Bolted on top of a lifting column, this part carries a robot arm and a few accessories. Positions are from the column's axis. Below is a 129 mm square tube with M10 threads at (±51, ±51) and 8 mm dowels at (35, 44) and (−35, −44). The arm's foot, 236 mm across, stands on top with six M12 screws on a 210 mm circle, at 30° and every 60° from there. Two pins locate it on that circle: an 8 mm shank at 120° and a 6 mm one at 300°. A cable chain hangs below on M6 screws at (122, 272) and (158, 272), and its lines pass through a 36 mm grommet at (140, 240). A stack light at (54, 415) and a hose mast at (103, 405) have M12 studs. The arm tilts and twists with up to 1,400 N m. People work beside it. The order is for 500 a year.

One flat plate can take the arm, the chain and the accessories, so no brackets are needed. It moves with the lift, so it is 6061-T6 rather than steel. It is laser cut, its edges are broken for people's hands, and it is painted.

It is round under the foot, with 119.5 mm radius, and runs out in a tail to y = 442 for the light and mast. The thickness is 15.88 mm. At 1,400 N m, two foot screws pull 3.85 kN each, 40 mm outside the column's screws. That bends the plate with about 307 N m, or some 45 MPa at the countersinks. It also gives the M12 screws more than their own diameter of thread.

The column's screws are countersunk so that the foot lies flat above them. Their dowel holes are reamed in line with the tube's. At full twist each dowel presses 1,400 / 0.112 = 12.5 kN on 8 × 10 mm, or 156 MPa, if friction gives nothing.

CAD program (OpenSCAD, mm):

```openscad
// Top plate.

$fn = 180;
eps = 0.01;

CLEARANCE_6 = 6.6;
CLEARANCE_10 = 11;
CLEARANCE_12 = 13.5;
SUNK_HEAD = 2.24;  // ISO 10642, times the thread
POINT = 0.3;  // a 118 degree drill's point, times its diameter
FOOT_CIRCLE = 105;
FOOT_ANGLES = [30:60:330];
FOOT_DOWELS = [120, 300];  // a round pin centres the foot, and a diamond pin clocks it
DOWEL = 8;
DIAMOND_SHANK = 6;
DOWEL_DEPTH = 12.5;
TOP_T = 15.88;
INNER_PORT = 51;
INNER_DOWELS = [[35, 44], [-35, -44]];
CHAIN_X = 140;
CHAIN_PITCH = 50;
CHAIN_FRONT = -48;
CHAIN_LINKS = [6, 9, 6];
LAMP_AT = [54, 415];
MAST_AT = [103, 405];
TAIL_Y = 442;  // the shoulder's cap passes the light with 30 to spare
TOP_R = 120;
CHAIN_R = CHAIN_PITCH / 2 / sin(90 / CHAIN_LINKS[1]);
CHAIN_Y = CHAIN_FRONT + 2 * CHAIN_R;
CABLE_SLOT = 36;

function unit(v) = v / norm(v);

// The arc that rounds the corner at p, between its neighbours a and b.
function corner(a, p, b, r) =
    let (
        back = unit(a - p),
        on = unit(b - p),
        half = acos(back * on) / 2,
        centre = p + unit(back + on) * r / sin(half),
        start = p + back * r / tan(half) - centre,
        from = atan2(start[1], start[0]),
        sweep = sign(cross(on, back)) * (180 - 2 * half),
        steps = ceil($fn * abs(sweep) / 360)
    )
    [for (i = [0:steps]) centre + r * [cos(from + sweep * i / steps), sin(from + sweep * i / steps)]];

// A closed outline of corners, each [x, y, radius].
module rounded(points) {
    n = len(points);
    xy = [for (p = points) [p[0], p[1]]];
    polygon([
        for (k = [0:n - 1])
            each corner(xy[(k + n - 1) % n], xy[k], xy[(k + 1) % n], points[k][2])
    ]);
}

module through_hole(d) {
    translate([0, 0, -eps])
        cylinder(h = TOP_T + 2 * eps, d = d);
}

module sunk_hole(d, sink) {
    depth = (sink - d) / 2;
    through_hole(d);
    translate([0, 0, TOP_T - depth])
        cylinder(h = depth + 1, r1 = d / 2, r2 = sink / 2 + 1);
}

module blind_hole(d, depth) {
    translate([0, 0, TOP_T])
        rotate_extrude()
            polygon([[0, eps], [0, -depth - POINT * d], [d / 2, -depth], [d / 2, eps]]);
}

// Round under the foot, with a tail for the chain, the light and the hose mast.
module top_outline() {
    r = TOP_R - 0.5;
    rounded([
        [-TOP_R, -TOP_R, r],
        [TOP_R, -TOP_R, r],
        [TOP_R, 150, 40],
        [185, 205, 20],
        [185, 295, 15],
        [125, 340, 30],
        [125, TAIL_Y, 20],
        [25, TAIL_Y, 20],
        [25, TOP_R, 20],
        [-TOP_R, TOP_R, r]
    ]);
}

module top_cutouts() {
    translate([CHAIN_X, CHAIN_Y])
        through_hole(CABLE_SLOT);
    for (p = [LAMP_AT, MAST_AT])
        translate(p)
            through_hole(CLEARANCE_12);
}

module top_holes() {
    // Inner port screws
    for (x = [-1, 1], y = [-1, 1])
        translate([x * INNER_PORT, y * INNER_PORT])
            sunk_hole(CLEARANCE_10, SUNK_HEAD * 10);

    // Foot screws, M12
    for (a = FOOT_ANGLES)
        rotate(a)
            translate([FOOT_CIRCLE, 0])
                through_hole(12);

    // Foot dowels
    rotate(FOOT_DOWELS[0])
        translate([FOOT_CIRCLE, 0])
            blind_hole(DOWEL, DOWEL_DEPTH);
    rotate(FOOT_DOWELS[1])
        translate([FOOT_CIRCLE, 0])
            blind_hole(DIAMOND_SHANK, DOWEL_DEPTH);

    // So that the reamer and then the dowel go in from outside once the plate is screwed on
    for (p = INNER_DOWELS)
        translate(p)
            through_hole(DOWEL);

    // Chain hangers
    for (side = [-1, 1])
        translate([CHAIN_X + side * 18, CHAIN_Y + 32])
            through_hole(CLEARANCE_6);
}

module top_plate() {
    difference() {
        linear_extrude(TOP_T)
            top_outline();
        top_cutouts();
        top_holes();
    }
}

top_plate();
```
